A robot arm stands on a welded bracket at the end of a cabinet. This plate is the bracket's joint face. Positions are from the centre line and the bracket's lower edge.

- Two upright cheeks, 15 mm thick and 257 mm tall, are welded to its back, centred at ±98.5 mm. A seat plate rests on its top edge at 257 mm.
- The frame's joint face reaches from 10 to 248 mm up. It has four M12 threads, 24 mm deep, at ±132 mm, 29 and 227 mm up.
- Two 10 mm dowels stand 8 mm out of the frame at ±132 mm, 128 mm up.
- A cable passes through a 40 mm hole, 25 mm to the right as seen from the robot, 156 mm up.
- The cabinet's panel is cut out 320 mm wide and from 2 mm below the lower edge.
- Moment 600 Nm, tipping the bracket outward.
- The face must be flat after welding. 200 a year.

Tipping about the lower edge of the frame's face, 10 mm up, the two upper screws share 600 Nm / 217 mm and carry 1.4 kN each, which is little for M12. Flatness and position matter more.

The plate is plasma cut from 15 mm S235. Once the bracket is welded, 1 mm is milled off the joint face, which leaves 14 mm, and the dowel holes are reamed to 10.02 mm. They are blind, 9 mm deep, so the 8 mm pins don't touch bottom.

The screws lie outside the cheeks, with 16 mm between counterbore and cheek for the weld. The counterbores are 20 mm wide and 8 mm deep. They leave 6 mm under the heads, so a 30 mm screw fills the frame's 24 mm thread exactly.

At 316 mm wide the plate passes the panel's opening. Its corners are rounded by 10 mm.

The model, in FreeCAD:

```python
"""Bracket flange. z counts from the floor, so the lower edge lies at 404; y = 0 is the centre line.
The back, with the cheeks, is x = 0, and the milled joint face is x = 14."""

import FreeCAD as App
import Part
from FreeCAD import Vector

SEAT_Z = 675
FACING = 1
BRACKET_T = 15
BRACKET_Z = 404
BRACKET_W = 316
BRACKET_BOLTS = [(y, z) for y in (-132, 132) for z in (433, 631)]
FACED_T = BRACKET_T - FACING
BRACKET_PINS = [(-132, 532), (132, 532)]
CABLE_HOLE = (-25, 560)
CABLE_HOLE_D = 40
CLEAR = {2.5: 2.9, 3: 3.4, 4: 4.5, 5: 5.5, 6: 6.6, 8: 9, 10: 11, 12: 13.5}
COUNTERBORE = {2.5: 5.2, 3: 6.5, 4: 7.8, 5: 9.5, 6: 11, 8: 15, 12: 20}
X = Vector(1, 0, 0)


def facing(at, out):
    """A place whose z points out of the work."""
    return App.Placement(Vector(*at), App.Rotation(Vector(0, 0, 1), out))


def drilled(shape, places, d, depth):
    drill = Part.makeCylinder(d / 2, depth, Vector(0, 0, -depth))
    return shape.cut([drill.transformed(place.toMatrix()) for place in places])


def counterbored(shape, places, d, depth, head):
    shape = drilled(shape, places, CLEAR[d], depth)
    return drilled(shape, places, COUNTERBORE[d], head)


def block(x, y, z):
    """A box between two values on each axis."""
    return Part.makeBox(x[1] - x[0], y[1] - y[0], z[1] - z[0], Vector(x[0], y[0], z[0]))


def about(width):
    return -width / 2, width / 2


def on_end(y, z, x=0):
    """A place on the robot end, looking out."""
    return facing((x, y, z), -X)


CHEEK_H = SEAT_Z - FACED_T - BRACKET_Z


def make_bracket_flange():
    flange = block((0, FACED_T), about(BRACKET_W), (BRACKET_Z, BRACKET_Z + CHEEK_H))
    flange = flange.makeFillet(10, [e for e in flange.Edges if e.BoundBox.XLength > FACED_T / 2])
    flange = counterbored(flange, [on_end(*at) for at in BRACKET_BOLTS], 12, BRACKET_T, 8)
    flange = drilled(flange, [facing((FACED_T, *at), X) for at in BRACKET_PINS], 10.02, 9)
    return drilled(flange, [on_end(*CABLE_HOLE)], CABLE_HOLE_D, BRACKET_T)


result = make_bracket_flange()
Part.show(result)
```
